- The soft core of a forearm rest on a walking trainer. A patient leans on it for up to an hour.
- Underneath: a rigid flat board, 200 × 298 mm, with 12 mm corner radii.
- Over it: a stretched leather cover, 1 mm thick, whose outside ends flush with the board's edge.
- In front: a hard cover whose top stands 17 mm above the board. The unloaded pad should come within 3 mm of that height.
- Load: at worst 500 N on each pad.
- Left and right pads are alike; 100 a year.

The hard cover in front sets the height. A 15 mm foam sheet, 1 mm of leather and the hook-and-loop tape underneath, about 2.5 mm thick when closed, make 15 + 1 + 2.5 = 18.5 mm, 1.5 mm above that cover, so the forearm meets padding first. With 18 mm sheet, the tape would lift the pad to 21.5 mm: 4.5 mm above the cover, 1.5 mm more than allowed. The leather cover's designer is asked to make it 16 mm deep outside, so that it ends level with the foam's underside.

Spread over the whole pad, 500 N is 500 / (195 × 293) = 0.009 MPa. Under the forearm alone it is a few times more, so the foam's firmness must be chosen in a sitting test.

The blank is cut flat from sheet, 195 × 293 mm with 9.5 mm corners. That is 2.5 mm inside the board all round: 1 mm for the leather and 1.5 mm so that the cover can be drawn down without the foam bulging past the edge. The edges stay square, since the cover presses the upper one round. It is glued into the cover and sits on the board with hook-and-loop tape, so it needs no holes.

CAD program (OpenSCAD, mm):

```openscad
// Pad foam.

$fn = 96;

ARM_W = 200;
NOSE_STEP = -184;
ARM_REAR = 115;
FOAM_T = 15;  // the tape under it adds about 2.5
VINYL_T = 1;

module rounded(x0, x1, y0, y1, r) {
    hull()
        for (x = [x0 + r, x1 - r], y = [y0 + r, y1 - r])
            translate([x, y]) circle(r);
}

module pad_outline(inset) {
    rounded(inset - ARM_W / 2, ARM_W / 2 - inset,
            NOSE_STEP + 1 + inset, ARM_REAR - inset, 12 - inset);
}

linear_extrude(FOAM_T) pad_outline(VINYL_T + 1.5);
```
